The rear ball bearing of a servomotor, 52 mm outside and 15 mm wide, must float lengthwise in an aluminium housing that reaches 125 °C. This piece lies between the two. The housing offers a bore of 58 H7, 20 mm deep to a shoulder. Measured from its mouth, the bearing sits from 2 to 17 mm, and a wave spring fills the rest. The first 17 mm of the bore lie in a free neck with a 4.5 mm wall; deeper in, the neck widens into a stiff end wall. The bearing's outer ring needs an H7 fit at all temperatures and brings 1.3 kN at peak. Yearly need: 2,000.

Aluminium alone would open a 52 mm seat by about 0.06 mm at 125 °C, and the outer ring would knock. A C45 steel sleeve grows with the bearing, so its bore opens only about a third as much, as its press fit eases.

It must itself stay tight in the aluminium. At 58 mm the difference in growth is about 0.063 mm, so the outside is 58.10 to 58.12 mm. Even in the largest H7 bore, 0.07 mm of interference is left to start with.

Pressing closes the bore, and a stiff wall would close it more at one end. So only the first 13 mm, well inside the free neck, are tight. The last 6 mm or so are 57.8 mm across, clear of the bore, and lead the sleeve in straight. The inside is turned to 51.9 mm, as the model has it, and bored out to 52.00 to 52.01 mm once the sleeve sits in the housing. Ground to 52.05 mm beforehand, it would close by about 0.03 mm into H7 at 20 °C but miss H7 when hot: at 125 °C the press fit has lost 0.063 mm and the bore springs back by about 0.02 mm, to between 52.03 and 52.05 mm, where H7 ends at 52.03 mm. Bored in place, it springs back to 52.02 to 52.03 mm. The bearing's last 4 mm lie past the tight length, where pressing closes the bore less. Boring levels that, and when hot the bore there opens by less than 0.02 mm, so it stays within H7 too. The sleeve is turned from tube, with a 3 mm wall; with its bore finished in the housing, only the outside is ground.

The model, in CadQuery:

```python
"""Bearing sleeve."""

import cadquery as cq

EDGE = 0.5
LEAD_IN = 1
SLEEVE_D = 58
SLEEVE_AT = 252
SLEEVE_END = 272
SLEEVE_FIT = 0.1
SLEEVE_PILOT_L, SLEEVE_PILOT_PLAY = 7, 0.2  # the sleeve is tight only in the free neck, clear of the stiff wall; over the pilot its bore closes less
REAR_BEARING = (25, 52, 15)
BORE_STOCK = 0.1  # the bore is finished to 52.00 to 52.01 once the sleeve sits in the housing


def sleeve_outline():
    """The sleeve's outside from its mouth to its pilot."""
    seat, pilot, end = (SLEEVE_D + SLEEVE_FIT) / 2, (SLEEVE_D - SLEEVE_PILOT_PLAY) / 2, SLEEVE_END - SLEEVE_AT
    return [(seat - EDGE, 0), (seat, EDGE), (seat, end - SLEEVE_PILOT_L), (pilot, end - SLEEVE_PILOT_L + LEAD_IN), (pilot, end - EDGE), (pilot - EDGE, end)]


bore, end = (REAR_BEARING[1] - BORE_STOCK) / 2, SLEEVE_END - SLEEVE_AT
result = (
    cq.Workplane("XZ")
    .polyline([(bore, EDGE), (bore + EDGE, 0), *sleeve_outline(), (bore + EDGE, end), (bore, end - EDGE)])
    .close()
    .revolve(360, (0, 0, 0), (0, 1, 0))
)
```
